Design the fitting on the lower end of a cane's outer tube; that end is the datum. The tube is 22 mm outside and 20 inside, with a 5 mm cross hole through both walls 12 mm up. A 19 mm tube slides through the fitting and needs close guidance there. On that tube's top is a 19.8 mm rim, which must be stopped at the datum against a pull of about 100 N. Below, a nut with a 26 x 1.5 mm inside thread, 24.8 mm across its crests, screws onto the fitting. When tight, its top face is 4 mm below the datum. It presses a split ring, 19 mm inside and 22.2 outside, up against the fitting's lower end, 13 mm below the datum. Nothing may work loose in daily use, wet or dry, and assembly should take one push. 100,000 a year.

Guiding and stopping call for the same feature: a 19.2 mm bore gives the inner tube 0.1 mm a side and overlaps the 19.8 mm rim by 0.3 mm a side before fitting. I mould it in polypropylene, which stretches enough to snap on.

A band 17 mm deep inside takes the outer tube with 0.15 mm of press. A tighter fit would open the bore and lose the stop. Two ramped catches spring into the cross hole. They are only 0.5 mm deep, because the closed band must stretch over the tube by nearly 5%, about as much as polypropylene bears. The tube's end rests on a shoulder.

Below a 32 mm flange, a 10 mm spigot carries four turns of round thread, 25.7 mm across, which split mould halves can form. Its end face holds back the ring. The flange's underside is 3 mm below the datum, so the tight nut stays about 1 mm clear of it. A groove below each catch lets a mould slide reach it.

The model, in FreeCAD:

```python
"""Collar sleeve. The origin is under the flange."""

import FreeCAD as App
import Part
from FreeCAD import Vector
from math import radians, tan

DRAFT, FACE_DRAFT = 1, 4
PRESS = 0.15  # a tighter fit would open the bore, which makes the pull-out stop
PLAY, LEAD_IN = 0.25, 0.5  # mouldings on and in the tubes
UPPER_D, LOWER_D = 22, 19
CATCH_D = 5
CATCH_AT = 12
BAND_D, BAND_H, SHOULDER_H, COLLAR_D, SLEEVE_H, COLLAR_ROUND = 25.5, 13, 3, 32, 20, 1.2
THREAD_D, THREAD_PITCH, THREAD_TURNS, THREAD_START, THREAD_PLAY = 26, 1.5, 4, -9, 0.15
THREAD_H, RIDGE_W = 0.6, 1.1  # shallow and round, so that the nut strips off its core
SLEEVE_SEAT = 3
SPIGOT_L = 10
SLEEVE_BORE = LOWER_D + 0.2  # guides the lower tube and stops the rim on its top
BAND_CATCH_H = 0.5  # low, as the closed band must stretch over the tube


def lean(height, angle=DRAFT):
    return height * tan(radians(angle))


def revolved(profile):
    """Solid of revolution about Z from (radius, z) points."""
    points = [Vector(r, 0, z) for r, z in profile]
    face = Part.Face(Part.makePolygon(points + points[:1]))
    return face.revolve(Vector(0, 0, 0), Vector(0, 0, 1), 360)


def catches(root, crest):
    """Two lugs, ramped on top, that snap into a tube's cross hole."""
    pins = Part.makeCylinder(
        (CATCH_D - 2 * PLAY) / 2, 2 * UPPER_D, Vector(0, -UPPER_D, 0), Vector(0, 1, 0)
    )
    ring = revolved([(root, -CATCH_D), (crest, -CATCH_D), (crest, 0), (root, CATCH_D / 2)])
    return ring.common(pins)


def thread(root, crest, start):
    """Right-hand turns of the collar's 26 x 1.5 thread, rising from start."""
    sunk = root + (root - crest) / 3
    low, high = Vector(sunk, 0, -RIDGE_W / 2), Vector(sunk, 0, RIDGE_W / 2)
    ridge = Part.BezierCurve()
    ridge.setPoles([low, Vector(2 * crest - sunk, 0, 0), high])
    section = Part.Wire([ridge.toShape(), Part.makeLine(high, low)])
    helix = Part.Wire(Part.makeHelix(THREAD_PITCH, THREAD_PITCH, root).Edges)
    turn = helix.makePipeShell([section], True, True)
    return [turn.translated(Vector(0, 0, start + k * THREAD_PITCH)) for k in range(THREAD_TURNS)]


seat, crest, band_z = (UPPER_D - PRESS) / 2, THREAD_D / 2 - THREAD_PLAY, SLEEVE_H - BAND_H
root, bore_l = crest - THREAD_H, SPIGOT_L + SLEEVE_SEAT

# let the mould's lower slide reach the catches
grooves = Part.makeBox(
    CATCH_D, COLLAR_D, bore_l, Vector(-CATCH_D / 2, -COLLAR_D / 2, -SPIGOT_L)
).common(
    Part.makeCone(seat + lean(bore_l, DRAFT / 2), seat, bore_l, Vector(0, 0, -SPIGOT_L))
)

outside = revolved([
    (0, -SPIGOT_L),
    (root, -SPIGOT_L),
    (root, 0),
    (COLLAR_D / 2, lean(COLLAR_D / 2 - root, FACE_DRAFT)),
    (COLLAR_D / 2, band_z - SHOULDER_H),
    (BAND_D / 2 + lean(BAND_H), band_z),
    (BAND_D / 2, SLEEVE_H),
    (0, SLEEVE_H),
])

bore = revolved([
    (0, SLEEVE_H),
    (seat + LEAD_IN, SLEEVE_H),
    (seat, SLEEVE_H - 2 * LEAD_IN),
    (seat, SLEEVE_SEAT),
    (SLEEVE_BORE / 2, SLEEVE_SEAT),
    (SLEEVE_BORE / 2 + lean(bore_l), -SPIGOT_L),
    (0, -SPIGOT_L),
]).rotated(Vector(0, 0, 0), Vector(0, 0, 1), 90)  # its seam falls in a groove

rims = [
    e
    for e in outside.Edges
    if isinstance(e.Curve, Part.Circle) and e.Curve.Radius > BAND_D / 2 + lean(BAND_H) / 2
]  # the flange's rims and the band's foot

sleeve = outside.makeFillet(COLLAR_ROUND, rims).cut(bore)
sleeve = sleeve.fuse(thread(root, crest, THREAD_START))
sleeve = sleeve.cut(grooves)
sleeve = sleeve.fuse(
    catches(seat + PLAY, UPPER_D / 2 - BAND_CATCH_H).translated(Vector(0, 0, SLEEVE_SEAT + CATCH_AT))
)

result = sleeve
Part.show(result)
```
